- One stands on each side of a tow robot's battery pair: it keeps the battery from shifting sideways and anchors the hold-down rod. 400 a year.
- Heights from the ground, lengths from the battery's middle.
- Side plate: flat inner face, with holes for M5 screws from outside at ±98, height 170.
- Battery: 258 long, 22.5 kg, from height 132 to 340; its side is 37 mm from the plate.
- Rod: M6, upright, at the battery's middle, 20 mm from the plate, with a nut above and below its anchor. It is tightened to 1 N m, about 830 N of pull upward.
- Indoors, with jolts from rough floors.

Both jobs need a shelf that sticks out from the side plate, and a rolled angle is already that shape. I saw 35 x 35 x 5 mm S235 to 240 mm, a little shorter than the battery.

The upright leg lies against the side plate and is tapped M5 at ±98, so the screws go in from outside and need no nuts behind the battery. The level leg reaches out 35 mm and stops 2 mm from the battery: close enough to hold it, loose enough to lower it in.

A 6.6 mm hole in that leg, 20 mm from the plate, takes the rod. The 830 N pull acts 15 mm from the upright leg, 12.5 N m. If only 60 mm of the leg's length shares it, that is 50 MPa. Zinc plating protects the sawn ends and holes.

The model, in build123d:

```python
"""Battery guide. x = 0 is the battery's middle, y = 0 the side plate's inner face, z = 0 the underside of the level leg, 150 above the ground."""

from build123d import *

SPACER_LEG = 35
SPACER_T = 5
SPACER_L = 240
SPACER_SCREWS = 196
SPACER_HOLE = 20
CLEAR = {3: 3.4, 4: 4.5, 5: 5.5, 6: 6.6, 8: 9, 10: 11, 12: 13.5}


def grid(dx, dy, at=(0, 0)):
    """The corners of a rectangle; a side of 0 gives a pair."""
    return [(at[0] + x, at[1] + y) for x in sorted({-dx / 2, dx / 2}) for y in sorted({-dy / 2, dy / 2})]


def outline(corners):
    """A polygon of (x, y) or (x, y, corner radius)."""
    with BuildSketch() as sketch:
        with BuildLine():
            Polyline([c[:2] for c in corners], close=True)
        make_face()
        for c in corners:
            if len(c) > 2:
                fillet(sketch.vertices().sort_by_distance((*c[:2], 0))[0], c[2])
    return sketch.sketch


def discs(*groups):
    """Round holes in groups of (diameter, places)."""
    with BuildSketch() as sketch:
        for d, places in groups:
            with Locations(*places):
                Circle(d / 2)
    return sketch.sketch


with BuildPart() as guide:
    extrude(Plane.YZ * outline([(0, 0), (SPACER_LEG, 0), (SPACER_LEG, SPACER_T), (SPACER_T, SPACER_T), (SPACER_T, SPACER_LEG), (0, SPACER_LEG)]), SPACER_L / 2, both=True)
    extrude(Plane.XZ * discs((5, grid(SPACER_SCREWS, 0, (0, SPACER_HOLE)))), SPACER_T, both=True, mode=Mode.SUBTRACT)
    extrude(discs((CLEAR[6], [(0, SPACER_HOLE)])), SPACER_T, mode=Mode.SUBTRACT)

result = guide.part
```
